Requirements for the landing foot under each motor of a 0.9 kg quadcopter. It cushions landings and shields the arm's tip.

- Datum: motor axis; x outward along the arm, z = 0 on the arm's underside.
- The arm is 5.5 mm thick. Its edge has rounded corners at (8.4, ±9.7), (11.5, ±7) and (18.6, ±2.6).
- Two M3 x 12 button-head screws at (5.66, ±5.66) come from below through the arm into the motor, whose threads span z = 5.5 to 9. Tips must not pass z = 9, where the winding is close, and the screws must stay tight.
- The motor's base, 10.7 in radius, sits on the arm; nothing may come between them.
- A key must reach the shaft's screw from below, on the axis, through a 6 mm way.
- The craft's lowest other point is at z = -5.2; keep it 4 mm off the ground.
- One foot may land first, with 9 N.
- 8,000 a year.

Cushioning asks for a soft, tough material, and 8,000 a year pays for a mould: TPU, injection moulded, with 1° of draft. The pocket and the two bores for the screws' bushes have none. The bores must grip; the cap makes the pocket an undercut, so a side core forms it and draws out at the open end, where the soft walls give way.

Soft plastic under a screw head creeps. The 3.2 mm floor therefore has 4.3 mm bores for 4.5 x 3 metal bushes. Under each head goes a steel washer, 0.5 thick and 6 across, which fits the 6.2 mm recess. It squeezes the floor by 0.2 and stops on the bush at z = -3, so a screw of exactly 12 mm ends at z = 8.5 and keeps 3 mm in the motor's thread. Without the washer that screw would end right at z = 9, and standard screws may be 0.35 longer: such a tip would pass the limit by 0.35. With it, the longest tip stops at z = 8.85.

The foot slides on from the arm's end. Its pocket clears the edge by 0.2 to 0.3. A 1.3 mm cap hooks over the tip, but only beyond x = 12, clear of the motor; elsewhere the walls stop 0.1 below the arm's top.

The skid tapers down to z = -10, which leaves 4.8 mm under the craft. It ends in a patch of about 19 mm², so 9 N gives 0.5 MPa. A 6 mm notch on the axis lets the key through.

The part in CadQuery (millimetres):

```python
"""Foot. x runs out along the arm from the motor's axis; z = 0 is the skid's lower end, 10 below the arm's underside."""

import math
import cadquery as cq

ARM_Z = 10
ARM_T = 5.5
EDGE = 0.4  # chamfer round the cap's top
MOTOR_PCD = 16  # 16 x 16 motor mount: four M3, 16 between opposite holes
GRIP, SQUEEZE, DRAFT = 0.1, 0.2, 1  # how much a TPU seat is tight, a side, and how much TPU is squeezed endwise; seats that grip have no draft
SHUT_OFF = 3  # the lean of an opening's edges where the mould's halves shut on each other
BUSH_D, BUSH_H = 4.5, 3  # a screw that passes through TPU comes up hard on a metal bush
FOOT_FLOOR, FOOT_WALL_TOP, FOOT_CAP_TOP, FOOT_CAP_X, FOOT_POCKET_H = BUSH_H + SQUEEZE, 15.4, 17, 12, ARM_T + 0.2
FOOT_RELIEF_D = 6


def outline(points, z, radius=0):
    """A closed wire through the points at height z, its corners rounded; a third number is that corner's own radius."""
    if sum(a[0] * b[1] - a[1] * b[0] for a, b in zip(points, points[1:] + points[:1])) < 0:
        points = points[::-1]
    spots, corners = [cq.Vector(p[0], p[1], 0) for p in points], []
    for k, p in enumerate(spots):
        back, on = spots[k - 1] - p, spots[(k + 1) % len(spots)] - p
        half = back.getAngle(on) / 2
        cut = min((points[k][2] if len(points[k]) > 2 else radius) / math.tan(half), 0.48 * back.Length, 0.48 * on.Length)
        back, on = back.normalized(), on.normalized()
        middle = p + (back + on).normalized() * (cut * (1 - math.sin(half)) / math.cos(half))
        corners.append((p + back * cut, middle, p + on * cut) if cut > 0.02 else (p,))
    wire = cq.Workplane("XY", origin=(0, 0, z)).moveTo(corners[0][0].x, corners[0][0].y)
    for k, corner in enumerate(corners):
        if k > 0:
            wire = wire.lineTo(corner[0].x, corner[0].y)
        if len(corner) == 3:
            wire = wire.threePointArc(corner[1].toTuple()[:2], corner[2].toTuple()[:2])
    return wire.close()


def both_sides(half):
    return half + [(p[0], -p[1], *p[2:]) for p in reversed(half)]


MOTOR_HOLES = [(MOTOR_PCD / 2 * math.cos(math.radians(a)), MOTOR_PCD / 2 * math.sin(math.radians(a))) for a in (45, -45, 135, -135)]


def foot_pocket(start=-5):
    return outline(both_sides([(start, 9.9), (8.5, 9.9, 3), (11.7, 7.2, 3), (18.8, 2.8, 2)]), ARM_Z).extrude(FOOT_POCKET_H)


def foot_relief():
    """The notch in the floor, under the shaft's screw."""
    lower_radius = FOOT_RELIEF_D / 2 + ARM_Z * math.tan(math.radians(SHUT_OFF))
    return cq.Workplane("XY").circle(lower_radius).extrude(ARM_Z, taper=SHUT_OFF)


sole = ARM_Z - FOOT_FLOOR
cap = (
    outline(both_sides([(0.5, 11.2, 0.8), (3, 11.6, 3), (8.8, 11.6, 3), (12.8, 8.7, 3), (20.4, 3.8, 3)]), sole)
    .extrude(FOOT_CAP_TOP - sole, taper=DRAFT)
    .faces(">Z")
    .edges()
    .chamfer(EDGE)
)
skid = cq.Solid.makeLoft(
    [
        outline(both_sides([(4, 8.6, 2), (12.2, 8.2, 3), (19.9, 3.5, 3)]), sole).val(),
        outline(both_sides([(11, 2.8, 0.6), (13.4, 2.6, 0.6), (14.8, 1.8, 0.6)]), 0).val(),
    ]
)
above_wall = cq.Workplane("XY").box(30, 30, 5, centered=(False, True, False)).translate((FOOT_CAP_X - 30, 0, FOOT_WALL_TOP))

bushes = cq.Workplane("XY").pushPoints(MOTOR_HOLES[:2]).circle(BUSH_D / 2 - GRIP).extrude(ARM_Z)
head = cq.Solid.makeCone(3.2, 3.1, sole)  # for the screw's head and its washer, 6 across and 0.5 thick
heads = cq.Workplane("XY").pushPoints(MOTOR_HOLES[:2]).eachpoint(lambda loc: head.moved(loc))

result = (
    cap.union(cq.Workplane(obj=skid))
    .cut(above_wall)
    .cut(foot_pocket())
    .cut(bushes)
    .cut(heads)
    .cut(foot_relief())
)
```
